This part joins a 750 W motor to the oil-filled strain wave reducer of a robot's shoulder, and both share its axis. On one face the motor brings a 70 mm pilot 2.5 mm high, four M5 screws on a 90 mm circle at 45°, and a shaft whose shoulder stands 3.5 mm above that face; on the other the reducer brings an 85 mm spigot 2 mm high, an O-ring round it, and an input hub that reaches 7.5 mm back and must rest on the shaft's shoulder. Twelve M5 screws on a 100 mm circle, at 22.5° steps with the 45° places left free, clamp reducer and part into a 110 mm bore in the casting against 433 N m at peak; the oil must drain outward through the rim at 11.25°, and 3,000 are built each year.

The thickness follows from the hub: 7.5 + 3.5 = 11 mm puts it on the shaft's shoulder.

The motor shaft must run true to the reducer, so the 70 mm motor pilot, the 85 mm register and the rim are turned in one chucking, from 6061-T6. The register centres on the reducer's spigot. The rim is 109.9 mm and loose in the casting's bore, so the casting doesn't pull the plate off centre.

At 433 N m each of the twelve screws must hold 433 / 0.05 / 12 = 720 N by friction. The motor's four M5 threads fall in the free places at 45°. They are blind, 7.2 mm deep, because the reducer's O-ring seals on the face above them.

For draining, a 3 mm hole in the ledge beside the register meets a radial passage at mid-thickness. An M4 thread at the rim takes the drain screw, midway between two clamping screws.

The model, in build123d:

```python
"""Shoulder motor plate."""

import math
from typing import NamedTuple
from build123d import *

class Holes(NamedTuple):
    """Like holes that go down from a plane; a counterbore (diameter, height) stands above it, and a passage runs on behind a thread."""
    plane: Plane
    points: list
    d: float
    depth: float
    kind: str = "drilled"
    through: bool = True
    sink: tuple = ()
    passage: float = 0


class Turned(NamedTuple):
    """A round piece along z: (diameter, up to z) outside and inside, and the chamfer of its edges."""
    start: float
    outside: list
    inside: list = []
    edge: float = 0.5


class Servo(NamedTuple):
    """An AC servo motor; stator, brake and encoder end so far behind its face; drum and cap are their diameters."""
    frame: float
    corner: float
    pilot: float
    circle: float
    screw: float
    flange: float
    shaft: float
    reach: float
    stator: float
    brake: float
    encoder: float
    drum: float
    cap: float


class Dowels(NamedTuple):
    """Pins that are pressed into a reducer's face, and place what is screwed to it."""
    d: float
    points: list


class CupUnit(NamedTuple):
    """A cup strain wave set on its crossed roller bearing; heights count from the circular spline's back."""
    od: float
    pitch: float
    spline: float
    cup: float
    step: float
    nose: float
    length: float
    output: float
    bore: float
    screw: float
    screws: list
    bolt: float
    bolts: list
    dowel: Dowels
    shaft: float
    hub: tuple


PITCH = {3: 0.5, 4: 0.7, 5: 0.8, 6: 1, 8: 1.25, 10: 1, 14: 1}
CLEARANCE = {3: 3.4, 4: 4.5, 5: 5.5, 6: 6.6, 8: 9}
COUNTERBORE = {3: 6, 4: 8, 5: 9.5, 6: 11, 8: 15}


def facing(way, x=0, y=0, z=0):
    """The plane through a point that looks that way."""
    normal = Vector(*(float(way[0] + "1") * (way[1] == a) for a in "xyz"))
    return Plane((x, y, z), x_dir=(0, normal.X, 0) if normal.X else (1, 0, 0), z_dir=normal)


def radial(plane, angle, radius, z=0):
    """The plane that looks outward from a round about that plane's normal."""
    return Plane(plane.location * Rot(Z=angle) * facing("+x", radius, 0, z).location)


def polar(radius, angle):
    return radius * math.cos(math.radians(angle)), radius * math.sin(math.radians(angle))


def ring(circle, count, start=0):
    return [polar(circle / 2, start + 360 * k / count) for k in range(count)]


def tapped(plane, points, m, depth, through=False):
    return Holes(plane, points, m, depth, "tapped", through)


def cleared(plane, points, m, depth, sink=0):
    return Holes(plane, points, CLEARANCE[m], depth, sink=(COUNTERBORE[m], sink) if sink else ())


WIDE_PLAY = 0.1
SERVO_750 = Servo(frame=80, corner=102, pilot=70, circle=90, screw=5, flange=8, shaft=19, reach=35, stator=52, brake=82, encoder=106, drum=56, cap=44)
SERVO_400 = Servo(frame=60, corner=76, pilot=50, circle=70, screw=5, flange=6, shaft=14, reach=25, stator=54, brake=82, encoder=106, drum=52, cap=44)
SHOULDER_UNIT = CupUnit(od=110, pitch=81.3, spline=14, cup=37.8, step=37.5, nose=90, length=48, output=72, bore=26, screw=5, screws=[p for k, p in enumerate(ring(100, 16)) if k % 4 != 2],
                        bolt=8, bolts=ring(56, 8), dowel=Dowels(6, [polar(28, 22.5)]), shaft=19, hub=(34, -7.5, 25))
ELBOW_UNIT = CupUnit(od=85, pitch=63.5, spline=10, cup=31.8, step=33, nose=67, length=42, output=56, bore=22, screw=4, screws=[polar(37.5, a + b) for a in range(0, 360, 90) for b in (-12.5, 0, 12.5)],
                     bolt=6, bolts=ring(42, 8), dowel=Dowels(5, [polar(21, 22.5)]), shaft=14, hub=(25, -7.5, 15))
SPLINE_PILOT = (85, 2)
MOTOR_PLATE = 11
SHOULDER_MOTOR_TURN = 45
ELBOW_MOTOR_TURN = -90
SHOULDER_DRAIN = 56.25
ELBOW_DRAIN = 60
SHOULDER_PLATE = Turned(0, [(SHOULDER_UNIT.od - WIDE_PLAY, MOTOR_PLATE)], [(SERVO_750.pilot, MOTOR_PLATE - SPLINE_PILOT[1] - 0.5), (SPLINE_PILOT[0], MOTOR_PLATE)])
SHOULDER_PLATE_HOLES, ELBOW_PLATE_HOLES = ({
    "reducer": cleared(facing("-z"), unit.screws, unit.screw, MOTOR_PLATE),
    "motor": tapped(facing("-z"), ring(servo.circle, 4, 45), servo.screw, 7.2),  # blind: the other side holds the oil
    "sump": Holes(facing("+z", z=MOTOR_PLATE), [polar(unit.pitch / 2 - 1.5, angle)], 3, MOTOR_PLATE / 2 + 0.5, through=False),
    "oil drain": tapped(radial(Plane.XY, angle, unit.od / 2, MOTOR_PLATE / 2), [(0, 0)], 4, 9.6)._replace(passage=(unit.od - unit.pitch) / 2 + 2),
} for unit, servo, angle in ((SHOULDER_UNIT, SERVO_750, SHOULDER_DRAIN - SHOULDER_MOTOR_TURN), (ELBOW_UNIT, SERVO_400, ELBOW_DRAIN - ELBOW_MOTOR_TURN)))


def spun(points, plane=Plane.XY):
    """A solid of revolution about the plane's normal, from (radius, height)."""
    points = [p for p, q in zip(points, points[1:] + points[:1]) if math.dist(p, q) > 1e-6]
    return plane * Solid.revolve(Face(Wire.make_polygon([(r, 0, z) for r, z in points])), 360, Axis.Z)


def rod(plane, radius, low, high, draft=0):
    return spun([(0, low), (radius, low), (radius - draft * abs(high - low), high), (0, high)], plane)


def contour(start, steps, edge, way):
    """(radius, z) along a stepped outside (way 1) or inside (-1), with a chamfer on each edge that stands out."""
    points = []
    for k, (d, end) in enumerate(steps):
        r = d / 2
        first, last = (d and (j in (-1, len(steps)) or (steps[j][0] - d) * way < 0) for j in (k - 1, k + 1))
        points += [(r - way * edge, start), (r, start + edge)] if first else [(r, start)]
        points += [(r, end - edge), (r - way * edge, end)] if last else [(r, end)]
        start = end
    return points


def half_section(shape):
    inside = shape.inside or [(0, shape.outside[-1][1])]
    points = contour(shape.start, shape.outside, shape.edge, 1) + contour(shape.start, inside, shape.edge, -1)[::-1]
    return Face(Wire.make_polygon([(r, 0, z) for r, z in points]))


def drill_size(holes):
    """Diameter and full depth of the drilled hole under a thread or a reamed seat."""
    if holes.kind == "tapped":
        return round(holes.d - PITCH[holes.d] + 0.01, 1), holes.passage or holes.depth + 1.75 * PITCH[holes.d]
    return (round(0.97 * holes.d if holes.d < 13 else holes.d - 0.5, 1), holes.depth + 0.6) if holes.kind == "reamed" else (holes.d, holes.depth)


def drill(table):
    """Cuts a table of holes in the part that is being built."""
    bits = []
    for holes in table.values():
        r, (pilot, deep) = holes.d / 2, drill_size(holes)
        top = [(0, holes.sink[1] + 1), (holes.sink[0] / 2, holes.sink[1] + 1), (holes.sink[0] / 2, 0), (r, 0)] if holes.sink else [(0, 0.5), (r, 0.5)]
        tip = [(r, -holes.depth - 0.5), (0, -holes.depth - 0.5)] if holes.through else [(r, -holes.depth), (pilot / 2, -holes.depth), (pilot / 2, -deep), (0, -deep - 0.3 * pilot)]
        bit = spun(top + tip)
        bits += [holes.plane * Pos(x, y) * bit for x, y in holes.points]
    add(bits, mode=Mode.SUBTRACT)


shape = SHOULDER_PLATE
holes = SHOULDER_PLATE_HOLES
groove = None

with BuildPart() as piece:
    revolve(half_section(shape), axis=Axis.Z)
    if groove:
        d, wide, z = groove
        add(rod(Plane.XY, d / 2, z, z + wide), mode=Mode.SUBTRACT)
    if holes:
        drill(holes)

result = piece.part
```
